The lid closes a small oil-filled gear case on a robot's elbow and carries the servomotor that drives it, 3.2 N m rated and 9.5 N m at peak. Taking the driven gear's axis as zero, the case's open top spans x ±30 and y −62 to 25 mm; the motor's axis is at y −32, its face must sit 10 mm above the case, and it has an 80 mm square flange 7 mm thick, a 70 mm pilot 3 mm long, four M5 holes on a 90 mm circle and a 28 mm pinion. Two M5 screws at x ±24, y 18 run down through lid and case into the arm; 400 a year, in grit and splashes.

The motor's flange is wider than the case: its screws lie 31.8 mm from the middle, and the case ends at 30. So the lid takes them in its own M5 threads and grows to 80 by 97 mm. At 10 mm thick it sets the motor's height directly, and 16 mm screws end inside it.

Gear centres decide how the mesh runs. Two 4 mm dowels place the lid on the case, and the 70 mm motor seat is bored in the same lid.

The motor hides the far end of the lid. Two countersunk M4 screws hold it down there, in the floor of the motor seat, where their heads don't touch the pilot. The two long M5 screws clamp the near end and stay within reach beside the motor.

A groove round the seat takes an O-ring under the motor, and a 31 mm hole lets the pinion through. Liquid gasket seals the lid to the case; its film isn't drawn.

The lid is milled from aluminium plate.

CAD program (build123d, mm):

```python
"""J4 gear case lid. The origin is on the driven gear's axis, 31 mm below the case's top; the motor's face is at z 41."""

import math
from collections import namedtuple
from build123d import *

LEAD = 0.5
PITCH = {3: 0.5, 4: 0.7, 5: 0.8, 6: 1, 8: 1.25, 10: 1.5, 12: 1.75, 16: 2}
CLEAR = {3: 3.4, 4: 4.5, 5: 5.5, 6: 6.6, 8: 9, 10: 11, 12: 13.5, 16: 18}
THIN_GROOVE = 1.2
RAMP, RAMP_ANGLE = 1.2, 30  # lead-in of a bore that an O-ring enters; this lid has none
CENTRE = ((0, 0),)


def polar(r, angle, about=(0, 0)):
    return about[0] + r * math.cos(math.radians(angle)), about[1] + r * math.sin(math.radians(angle))


def face(way, x=0, y=0, z=0):
    """A face that looks along way. Its own axes are x y on +z, x z on -y, y z on +x; the opposite faces flip the second."""
    normal = [(1 if way[0] == "+" else -1) * (way[1] == a) for a in "xyz"]
    return Plane((x, y, z), (0, 1, 0) if way[1] == "x" else (1, 0, 0), tuple(normal))


Motor = namedtuple("Motor", "side corner flange stack brake length cap pilot pcd screw shaft reach shoulder key end_screw socket socket_w socket_z socket_out")
ROLL_MOTOR = Motor(80, 25, 7, 102, 138, 158, 68, 70, 90, 5, 14, 30, 4, 5, 5, 20, 16, ((-8, 88), (-8, 120)), (-1, 0, 0))
PINION_TEETH, WHEEL_TEETH = 26, 38  # module 1, running in oil
SPUR_CENTRES = (PINION_TEETH + WHEEL_TEETH) / 2
CASE_H = 31
MOTOR_SEAT = 41
CASE_MOTOR, CASE_SCREWS = (0, -SPUR_CENTRES), [(-24, 18), (24, 18)]
PINION_ROOM = 31


def bends_of(points, closed=False):
    """For each corner (u, v, radius): where its arc starts, its centre, where it ends, and the angle turned to the left."""
    out, spots = [], [Vector(p[0], p[1]) for p in points]
    for k, p in enumerate(points):
        if len(p) < 3 or not closed and k in (0, len(points) - 1):
            out.append((spots[k], None, spots[k], 0))
            continue
        a, b = (spots[k] - spots[k - 1]).normalized(), (spots[(k + 1) % len(spots)] - spots[k]).normalized()
        turn = math.atan2(a.cross(b).Z, a.dot(b))
        back = p[2] * math.tan(abs(turn) / 2)
        out.append((spots[k] - a * back, spots[k] - a * back + Vector(-a.Y, a.X) * math.copysign(p[2], turn), spots[k] + b * back, turn))
    return out


def filled(edges):
    area = Face(Wire(edges))
    return Sketch([area if area.normal_at().Z > 0 else -area])


def outline(points):
    """A sketch through corners (u, v), rounded where they are (u, v, radius)."""
    stops, edges = bends_of(points, closed=True), []
    for k, (start, centre, end, angle) in enumerate(stops):
        if angle:
            edges.append(Edge.make_three_point_arc(start, centre + (start + end - centre * 2).normalized() * points[k][2], end))
        edges.append(Edge.make_line(end, stops[(k + 1) % len(stops)][0]))
    return filled(edges)


def panel(u0, u1, v0, v1, r=0):
    return outline([(u, v, r) if r else (u, v) for u, v in ((u0, v0), (u1, v0), (u1, v1), (u0, v1))])


def prism(plane, sketch, amount, mode=Mode.ADD, taper=0):
    return extrude(plane * sketch, amount, dir=plane.z_dir, taper=taper, mode=mode)


def spun(plane, points, mode=Mode.ADD):
    """Revolves corners (radius, height) about the plane's normal."""
    return revolve(plane * (Plane.XZ * outline(points)), Axis(plane.origin, plane.z_dir), mode=mode)


Cut = namedtuple("Cut", "kind name face spots d depth shape over pitch", defaults=(None, 0, 0))


def recess(name, on, d, depth, spots=CENTRE, over=0):
    return Cut("recess", name, on, spots, d, depth, None, over)


def seat(name, on, d, depth, spots=CENTRE):
    """An H7 bore with its lead-in."""
    return Cut("seat", name, on, spots, d, depth)


def ring_groove(name, on, d, spots=CENTRE):
    """For a thin O-ring of this inside diameter, squeezed by a fifth."""
    return recess(name + " O-ring", on, d + 4, THIN_GROOVE, spots)


def sealed_seat(name, on, d, depth, spots=CENTRE):
    return [ring_groove(name, on, d, spots), seat(name, on.offset(-THIN_GROOVE), d, depth - THIN_GROOVE, spots)]


def drilled(name, on, d, depth, spots=CENTRE):
    return Cut("drill", name, on, spots, d, depth)


def reamed(name, on, d, depth, spots=CENTRE):
    return Cut("ream", name, on, spots, d, depth)


def tapped(name, on, d, depth, spots=CENTRE, pitch=0):
    return Cut("tap", name, on, spots, d, depth, None, 0, pitch or PITCH[d])


def countersunk(name, on, screw, through, spots):
    return [drilled(name, on, CLEAR[screw], through, spots), Cut("sink", name, on, spots, 2.25 * screw, 1.125 * screw)]


def pilot_hole(cut):
    """The diameter and full depth of the drill that makes or starts a hole."""
    if cut.kind == "tap":
        return round(cut.d - cut.pitch + 0.001, 1), cut.depth + 3 * cut.pitch
    return (cut.d - 0.2, cut.depth + 2) if cut.kind == "ream" else (cut.d, cut.depth)


def cutter(cut):
    r, low = cut.d / 2, -cut.depth
    with BuildPart() as tool:
        if cut.shape:
            prism(Plane.XY.offset(low), cut.shape, cut.depth + cut.over)
        elif cut.kind == "recess":
            spun(Plane.XY, [(0, cut.over), (r, cut.over), (r, low), (0, low)])
        elif cut.kind == "sink":
            spun(Plane.XY, [(0, 0), (r, 0), (0, low)])
        elif cut.kind in ("seat", "lead"):
            spun(Plane.XY, [(0, 0), (r + LEAD, 0), (r, -LEAD), (r, low), (0, low)])
        elif cut.kind in ("ring seat", "ramp"):
            spun(Plane.XY, [(0, 0), (r + RAMP, 0), (r, -RAMP / math.tan(math.radians(RAMP_ANGLE))), (r, low), (0, low)])
        elif cut.kind == "spigot":
            spun(Plane.XY, [(r - LEAD, 0), (cut.over / 2, 0), (cut.over / 2, low), (r, low), (r, -LEAD)])
        else:
            d, deep = pilot_hole(cut)
            step = [] if cut.kind == "drill" else [(r, low), (d / 2, low)]
            spun(Plane.XY, [(0, 0), (r, 0), *step, (d / 2, -deep), (0, -deep - d / 2 * math.tan(math.radians(20)))])
    return tool.part


def machine(cuts):
    add([cut.face * Pos(*spot) * tool for cut, tool in zip(cuts, map(cutter, cuts)) for spot in cut.spots], mode=Mode.SUBTRACT)


def motor_screws(motor, about=(0, 0), turned=0):
    return [polar(motor.pcd / 2, 45 + turned + 90 * k, about) for k in range(4)]


CASE_DOWELS = [(-23, -32), (23, -32)]
J4_LID_SCREWS = [(-20, -52), (20, -52)]
LID_TOP, PILOT_FLOOR = face("+z", z=MOTOR_SEAT), face("+z", z=MOTOR_SEAT - 4)


def lid_cuts(motor):
    return [*sealed_seat("motor pilot", LID_TOP, motor.pilot, MOTOR_SEAT - PILOT_FLOOR.origin.Z, [CASE_MOTOR]), recess("pinion way", PILOT_FLOOR, PINION_ROOM, 6.5, [CASE_MOTOR]),
            drilled("case screws", LID_TOP, CLEAR[5], 10.5, CASE_SCREWS), reamed("dowels", LID_TOP, 4, 10.5, CASE_DOWELS)]


J4_LID_CUTS = [*lid_cuts(ROLL_MOTOR), tapped("motor screws", LID_TOP, ROLL_MOTOR.screw, 12, motor_screws(ROLL_MOTOR, CASE_MOTOR)), *countersunk("lid screws", PILOT_FLOOR, 4, 6.5, J4_LID_SCREWS)]
J4_LID_OUTLINE = panel(-ROLL_MOTOR.side / 2, ROLL_MOTOR.side / 2, -SPUR_CENTRES - ROLL_MOTOR.side / 2, 25, 8)

with BuildPart() as part:
    prism(Plane.XY.offset(CASE_H), J4_LID_OUTLINE, MOTOR_SEAT - CASE_H)
    machine(J4_LID_CUTS)

result = part.part
```
